- Hides the clamp that holds the end of a steel sealing band; comes off by hand when the band is changed.
- Datum: middle of the recess floor it stands on; x along the band, z up.
- Recess: 24 mm long, open at both ends, 24 mm wide, 7.15 mm deep. At its +x end the module's body stands 0.15 mm above the floor on both sides of the band. The cover should end flush with its top.
- Catch in each side wall, centred on x 0: 0.6 mm deep, 6.4 mm long with R6 ends, from the floor to z 1.5.
- Band, 10 × 0.15 mm, enters on the floor from +x.
- Clamp plate 16 × 20 mm; its screw heads reach z 3.8 and 9.9 mm to each side.
- No visible fasteners. Indoors, 2,000 a year.

A cover that snaps in without screws wants a springy, tough plastic, and 2,000 a year pay for a small mould: acetal, injection moulded. The hood is 23.8 mm wide, 0.1 mm clear each side, with walls of about 1 mm, so the screw heads have room.

Two slits in each side wall free an arm 4 mm wide. Its barb stands out 0.5 mm and catches 0.4 mm behind the recess wall. Bent by that much over 4.75 mm, the arm strains 1.5 × 1 × 0.4 / 4.75² = 2.7%, which acetal stands for occasional use.

The barb's sloping lower face lets a thumb push the cover in. Slid about 2 mm towards -x, the barbs ride up the curved ends of the catches and the cover lifts off. The other way, the body's edge stops its rim.

The mould parts at the barbs' ledge, 1.4 mm above the rim, so it needs no slides. A gap of 10.5 × 0.3 mm lets the band in.

CAD program (build123d, mm):

```python
"""Clamp cover. A hood over the band clamp, with its rim at z = 0; the band enters at +X. A thumb snaps it in; slid 2 mm towards -X, it lifts off."""

from build123d import *

BODY_W = 45
HALF = BODY_W / 2
BAND_T = 0.15
BAND_Y = HALF - BAND_T
BAND_WAY = 10.5
BLOCK_L, BLOCK_Y = 24, 29.5
RECESS_W = 24
HOOD_WALL, HOOD_PLAY, HOOD_DRAFT, HOOD_R = 1, 0.1, 1, 0.4
BARB, BARB_H, BARB_LAND = 0.5, 1.4, 0.3
ARM_W, ARM_SLIT = 4, 1.2
HOOD_H = BLOCK_Y - BAND_Y
UP = (Align.CENTER, Align.CENTER, Align.MIN)

width = RECESS_W - 2 * HOOD_PLAY
with BuildPart() as hood:
    Box(BLOCK_L, width, BARB_H, align=UP)
    extrude(hood.faces().sort_by(Axis.Z)[-1], HOOD_H - BARB_H, taper=HOOD_DRAFT)
    fillet(hood.faces().sort_by(Axis.Z)[-1].edges(), HOOD_R)
    with BuildSketch():
        Rectangle(BLOCK_L - 2 * HOOD_WALL, width - 2 * HOOD_WALL)
    extrude(amount=HOOD_H - HOOD_WALL, taper=HOOD_DRAFT, mode=Mode.SUBTRACT)
    fillet(hood.edges(Select.LAST).filter_by_position(Axis.Z, BARB_H, HOOD_H), HOOD_WALL / 2)
    # Two slits in each side wall free a snap arm, which carries a barb
    with GridLocations(ARM_W + ARM_SLIT, width, 2, 2):
        Box(ARM_SLIT, 4 * HOOD_WALL, HOOD_H - HOOD_WALL, align=UP, mode=Mode.SUBTRACT)
    with BuildSketch(Plane.YZ):
        Polygon((width / 2, 0), (width / 2 + BARB, BARB_H - BARB_LAND), (width / 2 + BARB, BARB_H), (width / 2, BARB_H), align=None)
        mirror(about=Plane.YZ)
    extrude(amount=ARM_W / 2, both=True)
    with Locations((BLOCK_L / 2, 0, 0)):
        Box(4 * HOOD_WALL, BAND_WAY, 2 * BAND_T, align=UP, mode=Mode.SUBTRACT)

result = hood.part
```
